- Fastens a toothed belt under a moving slide. One design serves all four slides of the machine, so 800 are needed a year.
- Datum: x along the belt, y across from the line through the pulley centres, z off the plate that carries rail and pulleys.
- Belt: 15 mm wide, z 6.5 to 21.5; its back lies from y −10.37 to −9.17, its teeth point toward y 0.
- A toothed jaw closes from the teeth's side, with its face at y −9.17 and 3.4 mm holes at x ±3.5, z 24.5.
- Slide: underside at z 28, with 3.4 mm holes at x ±8.5, y −14.4.
- A guide block travels alongside, its face at y −19.
- A fixed plate passes below, up to z 4.5.
- Worst pull: 209 N along x, with the motor at full torque.

Room is short across the belt: 8.6 mm from its back to the guide block. The clamp fills 8 of them and keeps 0.6 clear. It starts at z 6, 1.5 mm above the fixed plate.

It is a 24 mm long block, milled from 6061 bar. A step 1.2 mm deep takes the belt's back, and the land above it meets the jaw. The belt is therefore held in a pocket of its own thickness, and the screws can't crush its cords.

The pull acts 14 mm below the slide: 209 × 14 = 2.9 N m, or 172 N on one or the other of two M3 screws 17 mm apart. Their threads go 10 mm deep into the top. The jaw's threads run crosswise between them, with 2 mm of metal left, so neither pair weakens the other.

Casting would still leave the step and all threads to be machined, so bar is simpler.

CAD program (FreeCAD, mm):

```python
"""Belt clamp."""

import FreeCAD as App
import Part
from FreeCAD import Vector

BELT_T = 1.2
PULLEY_R = 9.17
CLAMP_L, CLAMP_Y, CLAMP_TOP, CLAMP_SCREW, JAW_SCREW = 24, -14.4, 28, 8.5, (3.5, 24.5)
PITCH = {3: 0.5, 4: 0.7, 5: 0.8, 6: 1, 8: 1.25, 10: 1.5}
DOWN, REAR = Vector(0, 0, -1), Vector(0, 1, 0)
BOTH = (-1, 1)


def prism(x, corners, amount):
    points = [Vector(x, y, z) for y, z in corners]
    face = Part.Face(Part.makePolygon(points + points[:1]))
    return face.extrude(Vector(amount, 0, 0))


def holes(shape, points, way, d, depth):
    return shape.cut([Part.makeCylinder(d / 2, depth, Vector(*p), way) for p in points])


def tapped(shape, points, way, m, depth):
    """Blind threads, with the core hole three pitches deeper."""
    shape = holes(shape, points, way, m, depth)
    return holes(shape, points, way, m - PITCH[m], depth + 3 * PITCH[m])


JAW_SCREWS = [(s * JAW_SCREW[0], JAW_SCREW[1]) for s in BOTH]

back = CLAMP_Y - 4
p = prism(-CLAMP_L / 2, [(back, 6), (-PULLEY_R - BELT_T, 6), (-PULLEY_R - BELT_T, 21.8), (-PULLEY_R, 21.8), (-PULLEY_R, CLAMP_TOP), (back, CLAMP_TOP)], CLAMP_L)
p = holes(p, [(x, back, z) for x, z in JAW_SCREWS], REAR, 3, 10)
p = tapped(p, [(s * CLAMP_SCREW, CLAMP_Y, CLAMP_TOP) for s in BOTH], DOWN, 3, 10)

result = p
Part.show(result)
```
